A frameless motor in a robot wrist needs a shell; distances run back from its open front. A lid with a 53.97 mm pilot, 3 mm long, closes the front, and four M3 screws on a 70 mm circle pass through lid and shell into the joint. The stator is 53.96 mm across, its core at 9 to 26 mm and its windings 5 mm longer. The rotor runs 0.5 mm inside it at 3,000 rpm, with 1.67 N m at peak. Its rear bearing, 27 mm outside and 4 mm wide, starts at 32 mm with a 0.6 mm spring washer behind, and takes 65 N of thrust. Behind, a brake with a 26 mm bore seats at 38 mm on three M2.5 screws on 41 mm, and an encoder mount with a 49 mm bore seats at 36 mm on three M2.5 on 56 mm. Three fixed lugs, 10 mm wide, reach in to 35 mm radius. Angles run anticlockwise, seen from behind, from the joint's side port: lugs and brake screws at 60°, 180° and 300°, the four M3 screws at 45°, 135°, 225° and 315°, the encoder mount's screws at 30°, 140° and 250°. The lid has holes for two more M3 screws on the 70 mm circle, at 90° and 270°. The leads of winding and thermistor, 3 and 1.5 mm thick, leave at 334°. Annual quantity: 900.

A 0.5 mm air gap makes concentricity the main demand. I turn the cup from 6061-T6 and bore the stator seat and bearing seat from the front in one chucking, so they share an axis.

The stator slides into a 54 mm bore up to a step and is bonded. At peak torque the bond sees 1.67 / 0.027 = 62 N over 2,880 mm², about 0.02 MPa. The bearing's seat is 27.02 mm, which leaves room for retaining compound; bonded there, with the washer pressing during the cure, the shaft has no end float.

The wall is 4 mm, widened at the front to a 78 mm flange, 5 mm thick, for the screws. Two more M3 threads in it hold the lid shut on the bench. Three notches let it pass the lugs. The back has a 25.97 mm pilot for the brake and a 48.97 mm one for the encoder mount, and an 8 mm slot lets the winding's leads out.

CAD program (CadQuery, mm):

```python
"""Small motor cup. z runs toward the back and the open front is at z = -13, so a distance from the front is z + 13."""

import math
import cadquery as cq

D = 95
FRONT = 54
TAIL_D = 19
REAR_BEARING = (20, 27, 4)
STATOR_D = 54
STACK = 17
MOTOR_WALL = 4
MOTOR_D = 78
MOTOR_PCD = 70
MOTOR_SCREW = 3
MOTOR_BACK = 25
NOTCH_R = 25
BRAKE_D = 48
BRAKE_PCD = 41
BRAKE_SCREW = 2.5
CARRIER_Z = 23
CARRIER_PCD = 56
CARRIER_SCREW = 2.5
CAP_ANGLES = (60, 180, 300)
CAP_SCREW_INSET = 7.5
LUG_NOTCH = 12
LEAD_IN = 0.5
SLIDE = 0.03
BEARING_BOND = 0.02  # put on the rear bearing's seat, for retaining compound
MOTOR_FACE = -13
MOTOR_EAR = 5
STACK_Z = -4
END_TURNS = 5
LEAD_NOTCH = 8
LEAD_ANGLE = -26
CLOSING_SCREW = 3
CLOSING_ANGLES = (90, 270)
WAVE_WASHER_GAP = 0.6
BRAKE_PILOT = 1
CARRIER_ANGLES = (30, 140, 250)
CARRIER_ENGAGED = 5
MOTOR_SCREWS = 4
BRAKE_SCREWS = 3
METRIC = {2.5: (0.45, 2.9), 3: (0.5, 3.4)}  # pitch, clearance hole

# sizes that follow from the others
LUG_R = D / 2 - CAP_SCREW_INSET
STACK_TOP = STACK_Z + STACK
MOTOR_FLOOR = STACK_TOP + END_TURNS + 1
BRAKE_BORE = TAIL_D + 7
CARRIER_PILOT = BRAKE_D + 1


def polar(r, angle):
    return r * math.cos(math.radians(angle)), r * math.sin(math.radians(angle))


def circle_of(pcd, count):
    """Evenly spaced points; the first lies half a step from +x."""
    return [polar(pcd / 2, 180 / count + 360 * k / count) for k in range(count)]


def at_angles(pcd, angles):
    return [polar(pcd / 2, angle) for angle in angles]


def chamfered(profile):
    """A profile's points, with each marked corner cut off."""
    points = []
    for k, (d, z, *cut) in enumerate(profile):
        if not cut:
            points.append((d, z))
            continue
        for other in (profile[k - 1], profile[(k + 1) % len(profile)]):
            share = cut[0] / math.hypot((other[0] - d) / 2, other[1] - z)
            points.append((d + (other[0] - d) * share, z + (other[1] - z) * share))
    return points


def turned(profile):
    """A profile of diameters and heights, revolved about z."""
    points = [(d / 2, z) for d, z in chamfered(profile)]
    return cq.Workplane("XZ").polyline(points).close().revolve(360, (0, 0, 0), (0, 1, 0))


def tap_drill(m):
    return round(m - METRIC[m][0], 2)


def drill_depth(m, depth):
    return depth + 3 * METRIC[m][0]


def tapped_hole(m, depth):
    """A drilled and tapped hole down from z = 0, with its point."""
    d, drilled = tap_drill(m), drill_depth(m, depth)
    return turned([(0, 0), (m, 0), (m, -depth), (d, -depth), (d, -drilled),
                   (0, -drilled - d / 2 * math.tan(math.radians(20)))])


def lug_notches():
    """What lets the flange pass the lugs."""
    return (
        cq.Workplane("XY")
        .polarArray(LUG_R + CAP_SCREW_INSET / 2, CAP_ANGLES[0], 360, len(CAP_ANGLES))
        .slot2D(CAP_SCREW_INSET + LUG_NOTCH, LUG_NOTCH)
        .extrude(FRONT, both=True)
    )


def motor_cup_profile():
    """The rear bearing is bonded in, and takes the shaft's thrust toward the back. The back has a pilot for the encoder mount and another for the brake."""
    bore, bearing_d, width = REAR_BEARING
    seat = bearing_d + BEARING_BOND
    outside, ear, seat_floor = STATOR_D + 2 * MOTOR_WALL, MOTOR_FACE + MOTOR_EAR, MOTOR_FLOOR + width + WAVE_WASHER_GAP
    boss, spigot, end = CARRIER_PILOT - SLIDE, BRAKE_BORE - SLIDE, MOTOR_BACK + BRAKE_PILOT
    return [(bore + 2, seat_floor), (seat, seat_floor), (seat, MOTOR_FLOOR, LEAD_IN),
            (STATOR_D - 3, MOTOR_FLOOR), (STATOR_D - 3, STACK_TOP), (STATOR_D, STACK_TOP), (STATOR_D, MOTOR_FACE, LEAD_IN),
            (MOTOR_D, MOTOR_FACE, LEAD_IN), (MOTOR_D, ear, LEAD_IN), (outside, ear), (outside, CARRIER_Z, LEAD_IN),
            (boss, CARRIER_Z), (boss, MOTOR_BACK, 0.3),
            (spigot, MOTOR_BACK), (spigot, end, 0.3), (bore + 2, end, 0.3)]


def motor_cup():
    screw_holes = (
        cq.Workplane("XY")
        .pushPoints(circle_of(MOTOR_PCD, MOTOR_SCREWS)).circle(METRIC[MOTOR_SCREW][1] / 2)
        .pushPoints(at_angles(MOTOR_PCD, CLOSING_ANGLES)).circle(CLOSING_SCREW / 2)
        .pushPoints(circle_of(BRAKE_PCD, BRAKE_SCREWS)).circle(BRAKE_SCREW / 2)
        .extrude(FRONT, both=True)
    )
    # for the leads of winding and thermistor
    lead_notch = (
        cq.Workplane("XY", origin=(0, 0, STACK_TOP + 1))
        .center(*polar(NOTCH_R + LEAD_NOTCH, LEAD_ANGLE))
        .slot2D(2 * LEAD_NOTCH, LEAD_NOTCH, LEAD_ANGLE)
        .extrude(MOTOR_BACK)
    )
    part = turned(motor_cup_profile()).cut(lug_notches()).cut(screw_holes)
    carrier_hole = tapped_hole(CARRIER_SCREW, CARRIER_ENGAGED + 1)
    for x, y in at_angles(CARRIER_PCD, CARRIER_ANGLES):
        part = part.cut(carrier_hole.translate((x, y, CARRIER_Z)))
    return part.cut(lead_notch)


result = motor_cup()
```
